In a dry-type transformer, the input winding of each coil has four layers round an upright core leg. This part is the innermost layer with its outside connection. Datum: the coil's centre; x right, y to the rear, z up.

- 32 turns, for 78 A continuous at no more than 2 A/mm², and 78 / 0.046 = 1.7 kA for two seconds in a short circuit.
- It goes round an insulating tube of 144 x 236 mm with 27 mm corners, 420 mm high. The last 12 mm at each end are kept for edge insulation, which only the outside connection may cross.
- It connects to the underside of an aluminium bar at z = 226. The bar spans at least x = -120 to -80, and its rear end is at y = -146.
- At the bottom it passes to the second layer through a gap in 0.4 mm paper: right side, y = ±21, z = -210 to -185.
- Windings reach 190 °C.
- 6,000 a year.

Paper-covered aluminium strip, wound on the tube. Aluminium can be welded straight to the aluminium bar.

- **Strip:** a helix of 32 turns takes 33 pitches. The free height is 420 - 24 = 396 mm, so the pitch is 12 mm. Strip 11.5 mm wide leaves 0.5 mm for its covering. At 4.2 mm thick it carries 78 / 48 = 1.6 A/mm², and 1,700 / 48 = 35 A/mm² in a short circuit.
- **Start lead:** this is the strip's own first length, so there is no joint inside the coil. It leaves at 45° from the front left corner, which points it at the middle of that span at the bar's rear end. It laps 18 mm under the bar and passes 11.8 mm above the coil's end. Its bend over the coil's end has an inside radius of 5 mm. Where the strip turns up out of the top turn it must also bend edgewise; rising square there, with no radius, it would tear. This bend has an inside radius of 18 mm: that stretches the outer edge by 5.75 / 23.75 = 24%, which soft aluminium takes, and ends at z = 216, just below the other bend. The inner edge thickens, and is pressed flat again before winding. The strip comes to the bend from the front, which sets the sense of all the coil's windings: from the lead, anticlockwise seen from above. The edge insulation's designer is asked to cut it back by 18 mm on that side of the lead.
- **Way out:** the strip climbs through the paper over a length of 40 mm, with 1 mm to spare at each side of the gap.

The turns, with the tapered fillers that square their ends, are drawn as one sleeve 4.7 mm thick.

CAD program (CadQuery, mm):

```python
"""HV winding A. The strip's first length is the start lead."""

from math import cos, radians, sin
import cadquery as cq

LEG_W, STACK = 90, 116  # the section of legs and yokes
LV_BUILD = 10
LAYER_TURNS = (32, 32, 32, 30)  # HV, with a duct after the second layer
WIRE_W, WIRE_T, WIRE_R = 11.5, 4.2, 5  # the bare HV strip and its bend radius
EDGE_R = 18  # inside radius where the start lead bends edgewise
TURN_PITCH, LAYER_T, PAPER_T = 12, 4.7, 0.4  # the covered strip as wound, and the layer insulation
CROSSOVER = 40
LEG_LINER_T, FORMER_T, BARRIER_T = 2, 2, 2  # insulation from leg to LV, and from LV to HV
COIL_PLAY = 1  # a side, so that a coil drops over its lined leg
DUCT = 10
WEDGE_T = 6
WINDING_H, PACKING_H = (LAYER_TURNS[0] + 1) * TURN_PITCH, TURN_PITCH  # a helix takes one pitch more than its turns
COIL_H = WINDING_H + 2 * PACKING_H
FORMER_IN = cq.Vector(LEG_W / 2 + LEG_LINER_T + COIL_PLAY, STACK / 2 + WEDGE_T)
FORMER_OUT = FORMER_IN + cq.Vector(FORMER_T, FORMER_T)
LV_IN = FORMER_OUT + cq.Vector(0, DUCT)
LV_OUT = LV_IN + cq.Vector(2 * LV_BUILD, 2 * LV_BUILD + DUCT)
BARRIER_IN = LV_OUT + cq.Vector(0, DUCT)
HV_IN = BARRIER_IN + cq.Vector(BARRIER_T, BARRIER_T)
HV_OUT = HV_IN + cq.Vector(LAYER_T, LAYER_T)  # the first layer's outside
BAR_T = 6
LEAD_GAP = 10  # between a coil's end and a lead as thick as the bar; this one is thinner and passes higher
HV_LEAD_ANGLE = 45  # from the front toward the left
TAIL_Y, LAP = -146, 18  # a terminal's rear end, and its welded lap on the lead

BARRIER_R = HV_IN.x - LEG_W / 2
HV_LEAD = (-LEG_W / 2, BARRIER_R - HV_IN.y)  # the middle of the barrier's front left corner
COS, SIN = cos(radians(HV_LEAD_ANGLE)), sin(radians(HV_LEAD_ANGLE))
ACROSS, ALONG = (COS, -SIN, 0), (SIN, COS, 0)  # the lead's directions in plan


def oval(half, bottom, height):
    """A block with one surface of a coil: flat over the leg's width, with round corners."""
    return (
        cq.Workplane("XY", origin=(0, 0, bottom))
        .rect(2 * half.x, 2 * half.y)
        .extrude(height)
        .edges("|Z")
        .fillet(half.x - LEG_W / 2)
    )


def ring(inner, outer, bottom, height):
    return oval(outer, bottom, height).cut(oval(inner, bottom, height))


# one sleeve for its turns and the tapered aramid fillers that square its ends
layer = ring(HV_IN, HV_OUT, -WINDING_H / 2, WINDING_H)

# the climb through the paper to the next layer
crossover = cq.Workplane("XY").box(PAPER_T, CROSSOVER, TURN_PITCH).translate(
    (HV_OUT.x + PAPER_T / 2, 0, (TURN_PITCH - WINDING_H) / 2)
)

# where the HV start lead bends edgewise out of the top turn, round the barrier's corner and over the first wrap of the edge packing;
# it comes from the front, and the bend is drawn as seen square to the lead, with its first part in the sleeve
lead_y = -BARRIER_R - LAYER_T / 2
edge_out = EDGE_R + WIRE_W
edge_x = EDGE_R + WIRE_W / 2  # from the lead's middle to the bend's centre
root = (WINDING_H - TURN_PITCH) / 2 + edge_x  # the bend's upper end
mid = cos(radians(45))  # halfway round its arcs
lead_bed = ring(HV_IN + cq.Vector(PAPER_T, PAPER_T), HV_OUT, WINDING_H / 2, root - WINDING_H / 2).intersect(
    cq.Workplane(cq.Plane(origin=(*HV_LEAD, root), xDir=ACROSS, normal=(-SIN, -COS, 0)))
    .center(edge_x, 0)
    .moveTo(-EDGE_R, 0)
    .threePointArc((-EDGE_R * mid, -EDGE_R * mid), (0, -EDGE_R))
    .lineTo(0, -edge_out)
    .threePointArc((-edge_out * mid, -edge_out * mid), (-edge_out, 0))
    .close()
    .extrude(-2 * lead_y)
)

# the lead rises from its root to beyond the coil's upper end, then runs forward to its tip
lead_z = COIL_H / 2 + LEAD_GAP + BAR_T - WIRE_T / 2
tip = (TAIL_Y - HV_LEAD[1]) / COS - LAP
half_t = WIRE_T / 2
bend_r = WIRE_R + half_t  # of the middle line
lead = (
    cq.Workplane(cq.Plane(origin=(*HV_LEAD, 0), xDir=ALONG, normal=ACROSS))
    .moveTo(lead_y + half_t, root)
    .lineTo(lead_y + half_t, lead_z - bend_r)
    .tangentArcPoint((lead_y - bend_r, lead_z + half_t), relative=False)
    .lineTo(tip, lead_z + half_t)
    .lineTo(tip, lead_z - half_t)
    .lineTo(lead_y - bend_r, lead_z - half_t)
    .tangentArcPoint((lead_y - half_t, lead_z - bend_r), relative=False)
    .lineTo(lead_y - half_t, root)
    .close()
    .extrude(WIRE_W / 2, both=True)
)

result = layer.union(crossover).union(lead_bed).union(lead)
```
